This part is the neck bearing of a toy cat: it stands fixed in the chest, and the head turns on it by hand, 40° each way. Measure z up the neck's axis. The chest offers a socket 31.7 mm wide with its floor at z = -9.5, and 2.2 mm tapping screws come up through that floor at x = ±9.5 and stand 4.5 mm above it. The head closes round it in two halves, with a 31.6 mm bore, and above that a groove 36.6 mm wide from z = 3.3 to 5.3. A rubber pad in the head rubs on whatever fills the groove. Above the groove, the head has stop faces 13 mm either side of the middle, in front. A ten-way plug that needs a 13 mm hole must pass through. Children lift the cat by its head, which loads the neck with 6 N. Yearly need: 100,000.

The head's halves close from front and rear, so a plain flange is enough to hold it. The collar is a cup moulded in ABS, 31 mm across, with a wall of 1.7 to 1.8 mm. Its flange is 36 mm across and 1.8 mm thick, which leaves 2.2 mm of overlap on the head's bore to carry the 6 N. The pad rubs on the flange's rim, the largest radius available, so it holds the head with the least squeeze.

A key 7 mm wide rises 3 mm above the flange at the front and reaches out to 16 mm radius. It meets the head's stop faces after 40°.

The floor is 1.8 mm thick with a 13 mm hole for the plug. Two 4.4 mm bosses beside it take the screws from below. All features draw along the axis, with the parting line at the top of the flange.

The part in FreeCAD (millimetres):

```python
"""Collar. z up the neck; the key on its flange points forward, between the stops in the face."""

import math
import FreeCAD as App
import Part
from FreeCAD import Vector

DRAFT = 0.7
PILOT_D = 1.75
BOSS_D = 4.4
COLLAR_D, COLLAR_FOOT, COLLAR_FLANGE_D, COLLAR_FLANGE, COLLAR_SCREWS = 31, -9.5, 36, (3.4, 5.2), 9.5
COLLAR_KEY, COLLAR_KEY_R, COLLAR_KEY_HIGH = 7, 16, 3
NECK_WAY_D = 13  # a JST SH plug of ten ways passes


def turned(profile, at=(0, 0)):
    """A profile of (radius, z) revolved about an upright axis."""
    points = [Vector(radius, 0, z) for radius, z in profile]
    face = Part.Face(Part.makePolygon(points + points[:1]))
    return face.revolve(Vector(0, 0, 0), Vector(0, 0, 1), 360).translated(Vector(*at, 0))


def post(at, d, z0, z1, draft=DRAFT):
    """A round post or hole, d across at z0, that widens toward z1."""
    return turned(((0, z0), (d / 2, z0), (d / 2 + abs(z1 - z0) * math.tan(math.radians(draft)), z1), (0, z1)), at)


def pilot(at, z0, z1):
    """The hole for a tapping screw, with its mouth at z0; it tapers for its core pin."""
    way = math.copysign(1, z1 - z0)
    r, slope = PILOT_D / 2 + 0.02, math.tan(math.radians(0.6))
    return turned(((0, z0 - way * 0.05), (r + 0.35, z0 - way * 0.05), (r, z0 + way * 0.3), (r - abs(z1 - z0) * slope, z1), (0, z1)), at)


def block(x, y, z, draft):
    """A box between the pairs x, y and z; it widens from the first z down to the second."""
    (x0, x1), (y0, y1), grow = x, y, (z[0] - z[1]) * math.tan(math.radians(draft))
    # the wedge widens along its own y, which is then turned to point down
    wedge = Part.makeWedge(x0, -z[0], y0, y0 - grow, x0 - grow,
                           x1, -z[1], y1, y1 + grow, x1 + grow)
    return wedge.rotated(Vector(0, 0, 0), Vector(1, 0, 0), -90)


r, (low, high) = COLLAR_D / 2, COLLAR_FLANGE
part = turned(((NECK_WAY_D / 2, COLLAR_FOOT), (r - 0.5, COLLAR_FOOT), (r - 0.15, COLLAR_FOOT + 0.4), (r, low - 0.1), (COLLAR_FLANGE_D / 2, low), (COLLAR_FLANGE_D / 2, high),
               (r - 1.7, high), (r - 1.9, COLLAR_FOOT + 1.8), (NECK_WAY_D / 2, COLLAR_FOOT + 1.8)))
part = part.multiFuse([post((s * COLLAR_SCREWS, 0), BOSS_D, COLLAR_FOOT + 7, COLLAR_FOOT + 1) for s in (1, -1)])
part = part.cut([pilot((s * COLLAR_SCREWS, 0), COLLAR_FOOT, COLLAR_FOOT + 6) for s in (1, -1)])
part = part.fuse(block((-COLLAR_KEY / 2, COLLAR_KEY / 2), (-COLLAR_KEY_R, -r + 1.6), (high + COLLAR_KEY_HIGH, high - 0.5), DRAFT))

result = part.removeSplitter()
Part.show(result)
```
